- Rocking anchor that holds back a ten-point star wheel and so sets a toy's walking pace, about 80 rocks a second.
- Datum: its pivot axis. The pivot shaft has a 2.6 mm shoulder and a knurled seat, 2.11 mm over the ridges and 2.1 mm long.
- The star's axis is 7.0 mm in front. Its points reach a radius of 4.86 mm, with gaps down to 3.3 mm. It is 1 mm thick and starts 0.5 mm past the pivot shaft's shoulder, and both shafts can float 0.1 mm each way.
- A 0.9 g brass weight with a 2.0 mm pin must ride 6 mm below the pivot, to slow the rocking.
- Motion up to 10 degrees each way. Each kick is about 0.5 N.
- A fixed bridge stands 3.8 mm behind the axis.
- Lightly oiled; 2,000 a year.

The star must always be held by one side or the other. Two nibs, 45 degrees above and below the line between the axes as seen from the star's, span two and a half of its points, so one enters as the other leaves. Their tips reach to 4.5 mm from the star's axis, an overlap of about 0.36 mm. They are rounded by 0.25 mm so that the points slide off.

The flat shape suits a laser blank of 2 mm DC01. That thickness leaves 0.5 mm of nib on each side of the 1 mm star, more than the shafts can float. The weight's bore is drilled to 2.1 mm. The shaft's is drilled to 2.0 mm and reamed to between 2.09 and 2.10 mm, so that it grips the knurl: the ridges stand only 0.01 mm over 2.10 mm, and a drill alone cuts some hundredths over size.

The hub is 3.6 mm across, which clears the bridge behind. A broad tail carries the weight 6 mm down, in an eye with 1.15 mm of metal round the hole. There the 0.9 g adds 0.9 × 6² = 32 g mm² of inertia.

CAD program (build123d, mm):

```python
"""Pallet. An anchor whose two nibs span two and a half teeth and reach 0.36 into them, with a tail for the weight. The escape wheel lies at -x."""

from math import cos, radians, sin
from build123d import *

PALLET_SPAN = 7
NIB_R, NIB_AT, NIB_WAY, NIB_HALF = 0.25, 4.75, 45, 30
PALLET_HUB = 1.8
PALLET_TAIL = 6
PALLET_T = 2
PALLET_BORE = 2.1
WEIGHT_PIN = 2


def polar(r, angle):
    return Vector(r * cos(radians(angle)), r * sin(radians(angle)))


X = Vector(1, 0, 0)


def rounded_outline(corners):
    """A closed outline from corners (x, y, radius)."""
    with BuildSketch() as outline:
        with BuildLine():
            Polyline([c[:2] for c in corners], close=True)
        make_face()
        for x, y, r in corners:
            if r:
                fillet(outline.vertices().sort_by_distance((x, y, 0))[0], r)
    return outline.sketch if outline.face().normal_at().Z > 0 else Sketch([-outline.face()])


apex = polar(NIB_AT - NIB_R / sin(radians(NIB_HALF)), NIB_WAY) - X * PALLET_SPAN
inner, outer = apex + polar(2.1, NIB_WAY - NIB_HALF), apex + polar(2.4, NIB_WAY + NIB_HALF)
arm = [(apex.X, apex.Y, NIB_R), (inner.X, inner.Y, 0.5), (-1.2, 1, 0), (0, 0, 0), (1, 1, 0), (-0.8, 4.6, 1), (outer.X, outer.Y, 0.6)]
with BuildPart() as part:
    with BuildSketch():
        for s in (1, -1):
            add(rounded_outline([(x, s * y, r) for x, y, r in arm]))
        Circle(PALLET_HUB)
        Polygon((-1.2, 0), (-1.2, -PALLET_TAIL), (1.6, -PALLET_TAIL), (1.6, 0), align=None)
        with Locations((0, -PALLET_TAIL)):
            Circle(WEIGHT_PIN + 0.2)
            Circle(WEIGHT_PIN / 2 + 0.05, mode=Mode.SUBTRACT)
        Circle(PALLET_BORE / 2, mode=Mode.SUBTRACT)
    extrude(amount=PALLET_T)

result = part.part
```
